- Extends a robot's forearm behind the elbow, where a drive link pushes and pulls it.
- Datum: elbow axis; x backward along the forearm, y toward its top.
- Forearm: a flat machined face with M20 threads at (154, 56), (212, 52), (154, 160) and (212, 134), and 16 mm dowels at (218, 93) and (148, 204). The face begins at x = 122; in front of that, the forearm's wall stands 38 mm out from it.
- Lower arm: the forearm swings in its fork, whose inner side lies 45 mm outside the forearm's face.
- Link pin: 40 mm, at (448, 47), on two tapered roller bearings 40 x 68 x 19 mm with a 62 mm lip seal. The link's lug begins 68 mm outside the forearm's face. A 112 mm cap with six M6 on a 98 mm circle closes the other end.
- Force along the link: 22 kN at 28° to the line from elbow to pin, 10 kN square to it, and 25 kN at 156°.
- 150 a year, in oil mist.

The force reverses at every cycle and the eye stands outside the forearm's face, so I want one stepped piece without welds: ductile iron, sand cast.

The worst case for the joint is 22 kN at 28°, which turns the tail about its screws with 4.2 kN m. Four M20 at 150 kN, with a friction of 0.15 on a mean radius of 55 mm, hold 5.0 kN m. The direct pull uses up the rest, so the dowels are there to back the joint up as well as to locate it.

One dowel fits closely. The other stands in a slot of 18 x 16.04 mm that points at the first, so a small error in their distance can't jam the joint, yet the tail can't turn.

The lap is 40 mm thick and clears the lower arm's fork by 5 mm. Screw heads sink 21 mm into it and keep 19 mm of iron beneath. The eye is 50 mm thick, for two cups and the seal, and ends 2 mm short of the link's lug.

The part in FreeCAD (millimetres):

```python
"""Forearm tail.

z runs from the link toward the forearm, whose machined face is at z = 28. lap_face, crank_depth, drive_depth and tail_depth are counted from the forearm's middle, at z = 68.
"""

import math
import FreeCAD as App
import Part
from FreeCAD import Vector


class Disc(tuple):
    """A round boss (x, y, r) in an outline; a plain (x, y, r) is a corner with its radius."""


def polar(r, angle, start=(0, 0)):
    return (start[0] + r * math.cos(math.radians(angle)), start[1] + r * math.sin(math.radians(angle)))


def ring(d, count, first=0):
    """Places on a bolt circle."""
    return [polar(d / 2, first + 360 * k / count) for k in range(count)]


crank_length, tail_angle = 450, 6
tail_eye = polar(crank_length, tail_angle)
draft = 1.2
lead_in = 1
press = 0.02
slip = 0.04
pitch = {3: 0.5, 4: 0.7, 5: 0.8, 6: 1, 8: 1.25, 10: 1.5, 12: 1.75, 16: 2, 20: 2.5}
clear = {3: 3.4, 4: 4.5, 5: 5.5, 6: 6.6, 8: 9, 10: 11, 12: 13.5, 16: 17.5, 20: 22}
tap_drill = {3: 2.5, 4: 3.3, 5: 4.2, 6: 5, 8: 6.8, 10: 8.5, 12: 10.2, 16: 14, 20: 17.5}
link_bearing = (40, 68, 19)
link_seal = (48, 62, 7)
link_cup = 14.5
link_cage = (65, 5.5)
eye_t = 50
lug_t = 40
eye_gap = 2
nut_z = 2
cup_ring, cup_seat = (61, 67.8, 6), link_bearing[1] - press  # a pair stands back to back on this ring, its load centres 36 apart; the cap clamps the cups, and the locknut sets the preload
single_depth = link_bearing[2] - nut_z
cups_depth = single_depth + cup_ring[2] + link_cup
large_cap_d = 112
cap_margin = 14
large_cap_screws = ring(large_cap_d - cap_margin, 6, 25)
crank_depth = -175
drive_depth = crank_depth + lug_t / 2 + eye_gap + eye_t / 2
lap_x, lap_face = 122, -40  # the tail is bolted on, as no machine here takes 1950 of length
lap_screws, lap_dowels, lap_dowel_d = [(154, 56), (212, 52), (154, 160), (212, 134)], [(218, 93), (148, 204)], 16
lap_slot = (lap_dowel_d + 2, lap_dowel_d + slip)  # in the tail, the second dowel stands in a slot that points at the first: length, width
lap_slot_angle = math.degrees(math.atan2(lap_dowels[1][1] - lap_dowels[0][1], lap_dowels[1][0] - lap_dowels[0][0]))
tail_depth = -68
tail_face = drive_depth + lug_t / 2 + eye_gap + eye_t - tail_depth
tail_lap_rows = [(lap_x + 4, 22, 12), (300, 18, 12), (308, 184, 20), (205, 234, 60), (lap_x + 4, 240, 12)]
tail_rows = [(258, 16, 12), Disc((*tail_eye, 63)), (258, 168, 12)]
tail_back, tail_lap_back = -34, -12


def outline(rows, grow=0, z=0):
    """The wire at z that runs anticlockwise round discs and through rounded convex corners, moved outward by grow."""
    sides, bends = [], []
    for a, b in zip(rows, rows[1:] + rows[:1]):
        ra, rb = (row[2] if isinstance(row, Disc) else 0 for row in (a, b))
        t = math.atan2(b[1] - a[1], b[0] - a[0]) + math.asin((ra - rb) / math.dist(a[:2], b[:2]))
        normal = Vector(math.sin(t), -math.cos(t), 0)
        sides.append((normal, normal.dot(Vector(a[0], a[1], 0)) + ra + grow))
    for row, (n0, c0), (n1, c1) in zip(rows, sides[-1:] + sides, sides):
        r = row[2] + grow
        if isinstance(row, Disc):
            centre = Vector(row[0], row[1], z)
        else:
            turn = n0.cross(n1).z
            centre = Vector(((c0 - r) * n1.y - (c1 - r) * n0.y) / turn, ((c1 - r) * n0.x - (c0 - r) * n1.x) / turn, z)
        chord = n1 - n0
        middle = Vector(chord.y, -chord.x, 0).normalize()
        bends.append((centre + n0 * r, centre + middle * r, centre + n1 * r))
    edges = []
    for (start, middle, end), following in zip(bends, bends[1:] + bends[:1]):
        edges.append(Part.Arc(start, middle, end).toShape())
        edges.append(Part.LineSegment(end, following[0]).toShape())
    return Part.Wire(edges)


def slab(rows, back, front, edge):
    """A cast body from z = back to front, drafted both ways from the parting at z = 0, its edges rounded."""
    halves = []
    for height in (front, -back):
        end = outline(rows, -height * math.tan(math.radians(draft)), height)
        half = Part.makeLoft([outline(rows), end], True, True)
        if edge:
            half = half.makeFillet(edge, [e for e in half.Edges if e.CenterOfMass.z > height - 0.01])
        halves.append(half)
    return halves[0].fuse(halves[1].mirror(Vector(0, 0, 0), Vector(0, 0, 1))).removeSplitter()


def pad(at, r, root, top, flare=3):
    """A drafted round boss that grows from z = root to top out of a flare."""
    way = Vector(0, 0, math.copysign(1, top - root))
    base = Vector(at[0], at[1], root)
    height = abs(top - root) - flare
    foot = Part.makeCone(r + flare, r, flare, base, way)
    return foot.fuse(Part.makeCone(r, r - height * math.tan(math.radians(2 * draft)), height, base + way * flare, way))


def hole(at, z, d, depth):
    """A round cutter that runs down from the face at z."""
    return Part.makeCylinder(d / 2, depth, Vector(at[0], at[1], z - depth))


def tapped(at, z, size, depth):
    """A blind coarse thread, with its tap drill three pitches deeper."""
    return [hole(at, z, size, depth), hole(at, z, tap_drill[size], depth + 3 * pitch[size])]


def seat(at, z, d, depth, mouth=lead_in):
    """A bored seat with its lead-in."""
    return [hole(at, z, d, depth), Part.makeCone(d / 2, d / 2 + mouth, mouth, Vector(at[0], at[1], z - mouth))]


def bearing_eye(at, face, screws):
    """The seat of a pivot's cups, the room for the inner cone of a pair, the seat of its seal, and the threads of its cap."""
    cutters = seat(at, face, cup_seat, cups_depth)
    cutters.append(hole(at, face, link_cage[0], cups_depth + link_cage[1]))
    cutters.append(hole(at, face, link_seal[1], eye_t + 1))
    for x, y in screws:
        cutters += tapped((at[0] + x, at[1] + y), face, 6, 12)
    return cutters


def tail_casting():
    tail = slab(tail_lap_rows, tail_lap_back, lap_face - tail_depth, 0)
    tail = tail.fuse(slab(tail_rows, tail_back, tail_face - 3, 4))
    tail = tail.fuse(pad(tail_eye, 56.5, tail_face - 3, tail_face, 1.5))
    tail = tail.fuse(pad(tail_eye, 54, tail_back, tail_face - eye_t))
    return tail.removeSplitter()


tail = tail_casting()
for cutter in bearing_eye(tail_eye, tail_face, large_cap_screws):
    tail = tail.cut(cutter)

lap_top = lap_face - tail_depth
lap_t = lap_top - tail_lap_back
for x, y in lap_screws:
    tail = tail.cut(Part.makeCylinder(clear[20] / 2, lap_t + 2, Vector(x, y, tail_lap_back - 1)))
    tail = tail.cut(Part.makeCylinder(16.5, 21 + 1, Vector(x, y, tail_lap_back - 1)))
tail = tail.cut(hole(lap_dowels[0], lap_top + 1, lap_dowel_d, lap_t + 2))

slot_reach = (lap_slot[0] - lap_slot[1]) / 2
slot_ends = [Disc((*polar(reach, lap_slot_angle, lap_dowels[1]), lap_slot[1] / 2)) for reach in (-slot_reach, slot_reach)]
slot = Part.Face(outline(slot_ends, 0, tail_lap_back - 1)).extrude(Vector(0, 0, lap_t + 2))
tail = tail.cut(slot)

result = tail.removeSplitter()
Part.show(result)
```
